This piece links a heavy iron yoke to the sleeve it swings on. Take the pivot's vertical axis and the plane of the yoke's underside as datum.

The yoke ends in a flat steel face 44.5 mm from the axis, 90 mm wide, from 3 to 60 mm above the plane. The steel sleeve is 29 mm across and spans the same heights. A fixed stop plate lies just under the plane and must be cleared. Its upright pin, 10 mm across, stands 32.5 mm from the axis towards the yoke and 10 mm behind the centre line, and reaches 16 mm up; the link's rear side must meet it when the yoke is shut.

The yoke weighs 14.5 kg, centred 222.5 mm from the axis, and a 30 kg bearing may hang at its far end. Someone may also push the yoke's far end, 400 mm out, against the pin with 200 N. Dry workshop, 400 a year.

Two bending cases count. Downwards, at the sleeve, (14.5 × 0.208 + 30 × 0.386) × 9.81 = 143 N m. Sideways, 200 N at the far end acts about 368 mm from the stop pin: 74 N m.

A plate on edge suits both. I use the full height from 3 to 60 mm, so it is 57 mm high, clears the stop plate by 3 mm and still meets the pin. The pin's near side lies 5 mm behind the centre line, so a plate centred on the axis is 10 mm thick. Downwards that gives 143,000 / (10 × 57² / 6) = 26 N/mm², sideways 74,000 / (57 × 10² / 6) = 78 N/mm². Half the thickness would bring the sideways stress to about 310 close to the welds, which also take every knock against the stop.

It is 30 mm long, laser-cut from S355, which welds well to both neighbours. The end at the sleeve is left square; the small gap beside the round is filled by the weld. It is painted with the yoke.

The model, in FreeCAD:

```python
"""Yoke arm. Joins the yoke's end face to the hinge sleeve. Origin: middle of the yoke's underside; the pivot's axis is at x = 222.5, and +y is behind."""

import FreeCAD as App
import Part
from FreeCAD import Vector

POLE = 70
POLE_X = 143
CORE_L = 2 * POLE_X + POLE
YOKE_L = CORE_L
YOKE_H = 60
ARM_T, ARM_LIFT = 10, 3
PIVOT_X = 222.5
SLEEVE_D = 29


def between(x, y, z):
    """A block between two values on each axis."""
    x, y, z = sorted(x), sorted(y), sorted(z)
    return Part.makeBox(x[1] - x[0], y[1] - y[0], z[1] - z[0], Vector(x[0], y[0], z[0]))


arm = between((YOKE_L / 2, PIVOT_X - SLEEVE_D / 2), (-ARM_T / 2, ARM_T / 2), (ARM_LIFT, YOKE_H))

result = arm
Part.show(result)
```
